A lid for the electrical box inside a pump cabinet. With it on, a user must be able to switch and padlock the breaker and reset the overload relay, but touch no terminal. 1,000 a year.

Datum: x from the cabinet's centre line, y from the box's rear face.
- Box: x = -150.5 to 169.5, y = 0 to 287.5. M3 threads in its ledges at x = -141.5 and 160.5, y = 37.5 and 257.5.
- Breaker at (93.9, 172.5): its handle is 44 mm wide and swings on a 13 mm radius, about an axis 9 mm below the lid. Its terminal screws are 32.5 mm before and behind. Its front, 53.4 x 45 mm, lies 6 mm below the lid.
- Overload relay: an 11 mm dial at (35.7, 154.5) and an 8 mm reset at (54.7, 154.5), which reach 1 mm above the lid's underside.
- A power supply, 99 x 82 mm, at (-58, 229.5) needs air.
- A cover lies 6 mm above the lid's underside. Its hatch, 100 x 60 mm at (72, 170.5), opens over the breaker and the relay's dial and reset.
- The lid is painted white, and must be earthed through its screws.

With 6 mm under the cover, there is no height for a raised lid, and the box's ledges already support the edges. So it is a flat 1.5 mm DC01 sheet, 320 x 287.5 mm, laser-cut with no bends. M3 pan heads on top still leave 2 mm to the cover. Steel carries the earth through the four screws, but paint would insulate their heads, so a seat 7 mm across is masked round each hole on top before painting.

The breaker's handle rises 4 mm past the lid's underside in mid-swing, so it needs an opening. A 48 x 40 mm window leaves 2 mm at each end of the handle. Whether a padlock's shackle can pass too is to be tested. The window stops 20 mm from the breaker's middle, so the terminal screws at 32.5 mm stay covered. Nor can a finger reach them sideways under the lid: the breaker's front runs at least 2.5 mm past the window all round, and the gap above it is only 6 mm.

A second window, 36 x 16 mm, bares the dial and the reset.

Over the power supply are seven slots, 60 x 4 mm, at 12 mm pitch. They let warm air out and are too narrow for a finger.

The part in build123d (millimetres):

```python
"""Box lid."""

from build123d import *

SKIN_T = 1.5
BOX_X = (-150.5, 169.5)
BOX_Y = (2.5, 290)
LID_SCREWS = [(x, y) for x in (BOX_X[0] + 9, BOX_X[1] - 9) for y in (40, 260)]
SUPPLY_AT = (-58, 232)
DIN_RAIL_Y = 175
BREAKER_X = 93.9
STARTER_X = 44.7
BREAKER_WINDOW, OVERLOAD_WINDOW, OVERLOAD_Y = (48, 40, 2), (36, 16, 2), -18  # the lid bares handle, dial and reset, and covers the terminals
CLEAR = {3: 3.4, 4: 4.5, 5: 5.5, 6: 6.6, 8: 9, 10: 11, 12: 13.5, 16: 18}
X, Y, Z = Vector(1, 0, 0), Vector(0, 1, 0), Vector(0, 0, 1)
CUT = Mode.SUBTRACT


def datum(x=0, y=0, z=0):
    """Within it, features are given in the cabinet's coordinates, and the piece's origin lies at this point."""
    return Locations((-x, -y, -z))


def section_plane(axis, at):
    """The sketch plane square to an axis: (y, z) for x, (x, z) for y, (x, y) for z."""
    return {"x": Plane.YZ.offset(at), "y": Plane.XZ.offset(-at), "z": Plane.XY.offset(at)}[axis]


def push(sketch, axis, start, end, mode=Mode.ADD):
    """Extrudes a sketch along an axis."""
    way = {"x": X, "y": Y, "z": Z}[axis] * (end - start)
    add([Solid.extrude(section_plane(axis, start).from_local_coords(face), way) for face in sketch.faces()], mode=mode)


def rectangles(size, *places):
    """A sketch of rectangles (width, height), or (width, height, corner radius)."""
    with BuildSketch() as sketch, Locations(*(places or [(0, 0)])):
        RectangleRounded(*size) if len(size) == 3 else Rectangle(*size)
    return sketch.sketch


def circles(d, *places):
    with BuildSketch() as sketch, Locations(*(places or [(0, 0)])):
        Circle(d / 2)
    return sketch.sketch


def slots(length, width, *places, angle=0):
    with BuildSketch() as sketch, Locations(*(places or [(0, 0)])):
        SlotOverall(length, width, rotation=angle)
    return sketch.sketch


def slab(xs, ys, zs, mode=Mode.ADD):
    with Locations((sum(xs) / 2, sum(ys) / 2, sum(zs) / 2)):
        Box(abs(xs[1] - xs[0]), abs(ys[1] - ys[0]), abs(zs[1] - zs[0]), mode=mode)


with BuildPart() as lid, datum(y=BOX_Y[0]):
    slab(BOX_X, BOX_Y, (-SKIN_T, 0))
    push(circles(CLEAR[3], *LID_SCREWS), "z", -SKIN_T, 0, CUT)
    push(rectangles(BREAKER_WINDOW, (BREAKER_X, DIN_RAIL_Y)) + rectangles(OVERLOAD_WINDOW, (STARTER_X, DIN_RAIL_Y + OVERLOAD_Y)), "z", -SKIN_T, 0, CUT)
    push(slots(60, 4, *[(SUPPLY_AT[0] + 12 * k, SUPPLY_AT[1]) for k in range(-3, 4)], angle=90), "z", -SKIN_T, 0, CUT)  # vents over the supply

result = lid.part
```
